- Middle step of a small gear train: takes 3 to 1 from one gear and gives 3 to 1 to the next.
- Turns freely on a fixed 0.8 mm steel pin. Datum: face of the post round the pin, on the case's floor; a post on the cover faces it at 3.3 mm.
- Driven by an acetal pinion: 9 teeth, profile shift +0.3, toothed up to 1 mm, 5.4 mm away.
- Drives an acetal gear: 27 teeth, shift -0.3, face from 1.6 to 3.1 mm, 5.4 mm away.
- Both: module 0.3, 20° pressure angle.
- The driven gear's axle, 1.6 mm across, passes this gear's large teeth.
- About 2,000 rpm. The driven gear peaks at 6 mN m.
- 400,000 a year, two in each toy; greased.

Both neighbours are acetal, so this gear is moulded in PA6. The two ratios and centres fix a wheel of 27 teeth and a pinion of 9, made as one piece so that no joint has to carry the torque.

At the peak the pinion's teeth carry 6 / 4.05 = 1.5 N. They are 2 mm long, which covers the driven gear's 1.5 mm face with the gear in its middle position. The wheel carries a third of that force and is only 1 mm wide. Its tips pass about 0.3 mm from the axle.

The bore is 0.85 mm, 0.05 mm over the pin, and leaves 0.64 mm of wall under the pinion's roots. The whole gear is 3 mm long, so it floats by 0.3 mm between the posts. Its back is flat: the gate there can be trimmed flush, and the face runs on the post.

The model, in build123d:

```python
"""Middle gear of the train. z = 0 is its back, which runs on the post; in its middle position its pinion takes the driven gear's whole face."""

import math
from functools import cache
from build123d import *

DOWN = (Align.CENTER, Align.CENTER, Align.MAX)
MODULE, PINION_TEETH, WHEEL_TEETH, SHIFT = 0.3, 9, 27, 0.3
DEDENDUM, ROOT_R = 1.25, 0.3  # modules
PRESSURE_ANGLE = 20
BACKLASH = 0.045  # all off the wheels' teeth, so that the pinions keep a tip land of 0.1
RUNNING_PLAY = 0.05
PIN_D = 0.8
GEAR_WIDTH = 1
SECOND_L = 3
THRUST_BOSS_D = 1.8


def polar(radius, angle):
    return radius * math.cos(math.radians(angle)), radius * math.sin(math.radians(angle))


@cache
def gear_outline(teeth, shift, thinning=0.0):
    """Involute teeth with rounded roots, the first on +x."""
    alpha, pitch_r = math.radians(PRESSURE_ANGLE), MODULE * teeth / 2
    base_r, tip_r, root_r = pitch_r * math.cos(alpha), pitch_r + MODULE * (1 + shift), pitch_r - MODULE * (DEDENDUM - shift)
    thickness = MODULE * (math.pi / 2 + 2 * shift * math.tan(alpha)) - thinning

    def half_angle(r):
        at = math.acos(min(base_r / r, 1))
        return math.degrees(thickness / (2 * pitch_r) + math.tan(alpha) - alpha - math.tan(at) + at)

    flank = [base_r + (tip_r - base_r) * t for t in (0, 0.1, 0.3, 0.6, 1)]
    with BuildSketch() as outline:
        with BuildLine():
            for k in range(teeth):
                at, step = 360 * k / teeth, 360 / teeth
                for side in (-1, 1):
                    Line(polar(root_r, at + side * half_angle(base_r)), polar(base_r, at + side * half_angle(base_r)))
                    Spline(*[polar(r, at + side * half_angle(r)) for r in flank])
                Line(polar(tip_r, at - half_angle(tip_r)), polar(tip_r, at + half_angle(tip_r)))
                ThreePointArc(*[polar(root_r, at + turn) for turn in (half_angle(base_r), step / 2, step - half_angle(base_r))])
        make_face()
        fillet([v for v in outline.vertices() if math.hypot(v.X, v.Y) < root_r + 0.01], ROOT_R * MODULE)
    return outline.sketch


def pinion_teeth():
    return gear_outline(PINION_TEETH, SHIFT)


def wheel_teeth():
    return gear_outline(WHEEL_TEETH, -SHIFT, BACKLASH)


length = SECOND_L
boss_h = 0.0

wheel = wheel_teeth()
pinion = Pos(0, 0, GEAR_WIDTH) * pinion_teeth()
with BuildPart() as gear:
    extrude(wheel, amount=GEAR_WIDTH, dir=(0, 0, 1))
    extrude(pinion, amount=length - boss_h - GEAR_WIDTH, dir=(0, 0, 1))
    if boss_h:
        with Locations((0, 0, length)):
            Cylinder(THRUST_BOSS_D / 2, boss_h, align=DOWN)
    with Locations(Plane.XY.rotated((180, 0, 0))):
        CounterSinkHole((PIN_D + RUNNING_PLAY) / 2, PIN_D / 2 + 0.15)

result = gear.part
```
